- Holds up a laser sensor that looks at the underside of a car body.
- Foot: a 12 mm steel plate, 110 x 150 mm, with a 20 mm cable hole in its middle; the mast stands on it.
- Head: a 10 mm steel plate, 104 x 100 mm, with its underside 105 mm above the foot plate.
- The sensor's stem, 18 mm in diameter, reaches 20 mm below the head plate. Its 5 mm lead goes on down and out through the foot.
- Knocks: 1 kN sideways at the top, from a part or a boot.
- One for each carrier, 120 a year, indoors.

The lead must be out of harm's way, so the mast is hollow: a piece of 70 x 70 x 5 mm box tube in S355. The 60 mm inside clears the stem and gives the lead space to bend.

Strength decides nothing here. A knock of 1 kN at 115 mm makes 115 N m, which is under 5 MPa in this section. The width is worth having for stiffness and for long welds to both plates, which keep the sensor's aim.

It is sawn square at both ends to 105 mm. That cut sets the sensor's height and tilt, and the piece needs no other work: the holes are in the plates.

The part in OpenSCAD (millimetres):

```openscad
// Sensor mast. It is drawn lying along x, with the origin at its middle; on the foot plate it stands with x upward.

$fn = 96;

leg = [70, 70, 5, 8];
mast_h = 105;

w = leg[0];
h = leg[1];
wall = leg[2];
r = leg[3];

module rectangle_rounded(w, h, r) {
    offset(r = r)
        square([w - 2 * r, h - 2 * r], center = true);
}

rotate([90, 0, 90])
    linear_extrude(height = mast_h, center = true)
        difference() {
            rectangle_rounded(w, h, r);
            rectangle_rounded(w - 2 * wall, h - 2 * wall, r - wall);
        }
```
